- Lets a fitter pump air into the top of an oil-filled relay, to lower the oil and try its alarm.
- Screws into an M10 × 1 port in an 8.5 mm aluminium deck, with a 14 mm spot face. A fibre ring, 10.2 × 13.5 and 0.9 thick when squeezed, seals it. The end should not stand below the deck.
- Takes a bought 5V1 core: thread 5.2 × 0.705, 17° sealing band 3.85 mm across at its small end, pin tip 11.5 mm above that point. The tip must lie just inside the mouth.
- Outside thread for the pump: 8V1, 7.7 × 0.794. A dust cap with a rubber washer closes on the mouth.
- 2.5 bar, outdoors, oil to 100 °C.
- 2,000 a year.

This is a round piece with two outside threads and a stepped bore, so it is turned from hexagon bar. C360 brass cuts cleanly, and nickel plating protects it outdoors.

The hexagon is 14 across flats and 5 high, enough to cover the 13.5 mm ring. Below it the M10 spigot is 8 long. With 0.9 of ring and 8.5 of deck, its end stays 1.4 mm inside the roof.

From the mouth, the core's thread runs 8 mm deep and a 4.5 mm bore goes on to 9.5. A 17° cone then narrows to 3.85 at 11.7 mm, where the core's band wedges. That leaves the pin's tip 0.2 mm under the mouth.

The M10 thread has a 2 mm relief. The 8V1 thread has none: a relief there would cut to 6.4 mm and leave only 0.6 mm of wall at the end of the core's thread.

The part in FreeCAD (millimetres):

```python
"""Air valve."""

from math import cos, radians, sin, tan

import FreeCAD as App
import Part
from FreeCAD import Vector

M10 = (10, 1)
V5, V8 = (5.2, 0.705), (7.7, 0.794)  # tyre valve threads 5V1 and 8V1, ISO 4570
PORT_AF = 14
PORT_HEX = 5
PORT_DOWN = 10
AIR_UP = 9.5
AIR_TOP = PORT_HEX + AIR_UP
AIR_VALVE = (PORT_AF, PORT_HEX, (M10, PORT_DOWN - 2), (V8, AIR_UP))
RELIEF, LEAD = 2, 0.8  # width of thread reliefs; their depth and the chamfers, in pitches
CORE_THREAD, CORE_SEAT, CORE_TAPER, AIR_BORE = 8, 9.5, 17, 3.85  # core chamber, ISO 20562
CORE_CONE = (V5[0] - V5[1] - AIR_BORE) / 2 / tan(radians(CORE_TAPER / 2))


def tap_drill(thread):
    return round(thread[0] - thread[1], 1)


def turned(*points):
    """An outline of (radius, height) revolved about Z."""
    corners = [Vector(0, r, z) for r, z in points]
    face = Part.Face(Part.makePolygon(corners + corners[:1]))
    return face.revolve(Vector(0, 0, 0), Vector(0, 0, 1), 360)


def hexagon(af, z, height):
    """A hexagon with its corners chamfered at 30 degrees."""
    r, drop = 0.6 * af, 0.1 * af * tan(radians(30))
    flat = af / 2 + 0.01
    radius = af / 2 / cos(radians(30))
    corners = [Vector(radius * cos(radians(a)), radius * sin(radians(a)), z) for a in range(0, 360, 60)]
    prism = Part.Face(Part.makePolygon(corners + corners[:1])).extrude(Vector(0, 0, height))
    top = z + height
    return prism.common(turned((0, z), (flat, z), (r, z + drop), (r, top - drop), (flat, top), (0, top)))


def spigot(thread, length):
    """Outline of a male thread, from its relief to its chamfered tip; the thin tyre valve's runs out with no relief."""
    r, lead = thread[0] / 2, LEAD * thread[1]
    root = [(r, 0)] if thread == V8 else [(r - lead, 0), (r - lead, RELIEF), (r, RELIEF)]
    return [*root, (r, length - lead), (r - lead, length)]


def fitting(af, height, below, above):
    """A hexagon on z = 0 with a male thread at each end."""
    lower = turned((0, 0), *spigot(*below), (0, below[1])).rotated(Vector(0, 0, 0), Vector(1, 0, 0), 180)
    upper = turned((0, 0), *spigot(*above), (0, above[1])).translated(Vector(0, 0, height))
    return hexagon(af, 0, height).multiFuse([lower, upper]).removeSplitter()


bottom = -AIR_VALVE[2][1]
seat = AIR_TOP - CORE_SEAT
bore = turned(
    (0, bottom),
    (AIR_BORE / 2, bottom),
    (AIR_BORE / 2, seat - CORE_CONE),  # the core's sealing band wedges in here
    (tap_drill(V5) / 2, seat),
    (tap_drill(V5) / 2, AIR_TOP - CORE_THREAD),
    (V5[0] / 2, AIR_TOP - CORE_THREAD),
    (V5[0] / 2, AIR_TOP),
    (0, AIR_TOP),
)

result = fitting(*AIR_VALVE).cut(bore).removeSplitter()
Part.show(result)
```
